A motor on a drone tilts on a gimbal ring, and we want a bearing for each of the ring's four pivots. There are two rings per aircraft, so 960 bearings a year.

The pivots are 4 mm steel dowel pins. The ring is 7075 aluminium with reamed 6 mm holes through a wall that is 5 mm thick at two pivots and 6 mm at the other two. Measured from the ring's flat face at each hole, the neighbouring part's flat is 1.1 mm away, and the two must not rub. At the two 6 mm walls that face is flat over a width of only 6.6 mm, and then curves toward the neighbour with a radius of 6 mm.

Motion is a swing of up to 19.5° each way, small and constant in flight, while the rotor shakes the joint at 70 to 83 Hz. The worst load is about 330 N across the pin, from motor torque, thrust and the steering links together. There's no room for seals; expect dust, and −10 to 60 °C air with a warm motor around it.

A rolling bearing would suffer here: the swing is small, the shaking constant, and only 1 mm of wall fits between a 4 mm pin and a 6 mm hole. Phosphor bronze runs well on a greased steel pin and stands dust. Dry, it would fret under this shaking, so the pin is greased when it is fitted. The motor then shuts the pin in, so at each service a drop of thin oil is put to the end of the bush and creeps in along the pin.

The barrel is 5 mm long, so the same bush suits both wall thicknesses. 330 N on 4 × 5 mm is 16.5 MPa, which bronze bears at so small a swing. The bore is 4.05 mm for a free but close fit.

The outside is 6.024 mm, a light press in the reamed hole, with a 0.3 mm chamfer to start it straight. A flange 7 mm across and 1 mm thick fills the 1.1 mm gap to the next part. It takes the end thrust and leaves 0.1 mm of play, so aluminium never rubs on aluminium. The 6.6 mm flat at the two 6 mm walls sets its width: the edge of an 8 mm flange would meet the curve and stand 0.04 mm off, which would leave only 0.06 mm of play. At 7 mm across it seats to within 0.005 mm.

It is turned, reamed and parted from bar in one run.

The part in OpenSCAD (millimetres):

```openscad
// Gimbal bush.

$fn = 96;

BUSH_D = 6;
BUSH_BORE = 4.05;
BUSH_L = 5;
BUSH_FLANGE = 1;

PRESS = 0.012; // on the radius
FLANGE_R = 3.5; // a wider flange would ride up the curve beside the ring's 6.6 mm flat
CHAMFER = 0.3;

// The half section (radius, height)
GIMBAL_BUSH = [
    [BUSH_BORE / 2, -BUSH_L],
    [BUSH_D / 2 + PRESS - CHAMFER, -BUSH_L],
    [BUSH_D / 2 + PRESS, -BUSH_L + CHAMFER],
    [BUSH_D / 2 + PRESS, 0],
    [FLANGE_R, 0],
    [FLANGE_R, BUSH_FLANGE],
    [BUSH_BORE / 2, BUSH_FLANGE]
];

rotate_extrude()
    polygon(GIMBAL_BUSH);
```
